An encoder with its own bearings is clamped on a motor shaft that may run out by 0.05 mm. Its body must be kept from turning, yet its bearings should feel no more than about 5 N from the run-out. The housing offers two M3 threads opposite each other on radius 24.5; the encoder's face has two M2.5 threads opposite each other on radius 15, at whatever angle suits. Pads round those threads keep the 37.5 mm body 0.7 mm off whatever lies beneath. A 14 mm hub passes through the middle. After clamping, the encoder's angle must be trimmed by 2° each way. We need 20,000 a year.

The link must be soft across the shaft and stiff round it. Thin blades in one flat sheet do both, so I stamp the whole part from hard 301 strip, 0.3 mm thick.

From each housing screw a blade runs to a corner of a middle plate. From there a second blade, square to the first, runs to an encoder screw. One pair gives way in x, the other in y.

The blades are 1.5 mm wide and about 20 mm long. Two of them give 2 × 12 × 190,000 × 0.084 / 20³ = 48 N/mm with rigid ends. The corners yield a little, so I expect about 40, to be tested. Run-out then costs about 2 N and some 110 MPa in the blades.

The housing holes are slots with 2 mm of travel, which turn the encoder a little over 2° each way. The roots have 0.6 mm fillets against fatigue, and the 15.2 mm bore clears the hub.

CAD program (build123d, mm):

```python
"""Encoder flexure. From each foot a blade runs to a corner of the middle plate, and from there another, square to it, to a hand on the encoder."""

import math
from build123d import *

CLEAR = {2.5: 2.7, 3: 3.4, 4: 4.5, 5: 5.5, 6: 6.6}
FLEXURE_T = 0.3
FLEXURE_FOOT, FLEXURE_HAND = (19.6, -14.7), (-6.5, 13.5)  # screwed to the housing and to the encoder
FLEXURE_SCREW_R, FLEXURE_TURN = math.hypot(*FLEXURE_FOOT), -math.degrees(math.atan2(*FLEXURE_FOOT[::-1]))
BLADE_W, BLADE_GAP, FLEXURE_BORE = 1.5, 1.2, 15.2
FLEXURE_SLOT = 2  # trims the encoder's angle by 2 degrees each way once it is clamped on the shaft


def four(x, y):
    return [(x, y), (-y, x), (-x, -y), (y, -x)]


ENCODER_SCREWS = four(*FLEXURE_HAND)[::2]


def outline(corners, plane=Plane.XY):
    """A closed outline through corners (x, y), or (x, y, radius) where they are rounded."""
    backward = sum(a[0] * b[1] - a[1] * b[0] for a, b in zip(corners, corners[1:] + corners[:1])) < 0
    with BuildSketch(plane) as sketch:
        Polygon(*[c[:2] for c in (corners[::-1] if backward else corners)], align=None)
        for radius in sorted({c[2] for c in corners if len(c) == 3}):
            fillet([v for v in sketch.vertices() if any(c[2:] == (radius,) and math.dist((v.X, v.Y), c[:2]) < 1e-4 for c in corners)], radius)
    return sketch.sketch


(foot_x, foot_y), (hand_x, hand_y), half = FLEXURE_FOOT, FLEXURE_HAND, BLADE_W / 2
x, y, end = foot_x - half, hand_y - half, BLADE_GAP / 2 - 0.05
side = [(1.5, BLADE_GAP - y, 2), (12, -5.5, 4), (x - BLADE_GAP, 3, 2), (x - BLADE_GAP, y - 3, end), (x, y - 3, end),
        (x, foot_y), (foot_x + half, foot_y), (foot_x + half, hand_y + half, 2), (hand_x, hand_y + half), (hand_x, y),
        (x - 3, y, end), (x - 3, y - BLADE_GAP, end)]
with BuildPart() as flexure:
    with BuildSketch() as sketch:
        add(outline(side + [(-a, -b, *radius) for a, b, *radius in side]))
        with Locations(*ENCODER_SCREWS):
            Circle(2.7)
        with PolarLocations(FLEXURE_SCREW_R, 2, -FLEXURE_TURN):
            SlotCenterToCenter(FLEXURE_SLOT, 6, rotation=90)
        roots = [v for v in sketch.vertices() if abs(abs(abs(v.X) - foot_x) - half) < 0.001 and v.X * v.Y < 0
                 or abs(abs(abs(v.Y) - hand_y) - half) < 0.001 and v.X * v.Y < 0]
        fillet(roots, 0.6)
        Circle(FLEXURE_BORE / 2, mode=Mode.SUBTRACT)
        with PolarLocations(FLEXURE_SCREW_R, 2, -FLEXURE_TURN):
            SlotCenterToCenter(FLEXURE_SLOT, CLEAR[3], rotation=90, mode=Mode.SUBTRACT)
        with Locations(*ENCODER_SCREWS):
            Circle(CLEAR[2.5] / 2, mode=Mode.SUBTRACT)
    extrude(amount=FLEXURE_T)

result = flexure.part
```
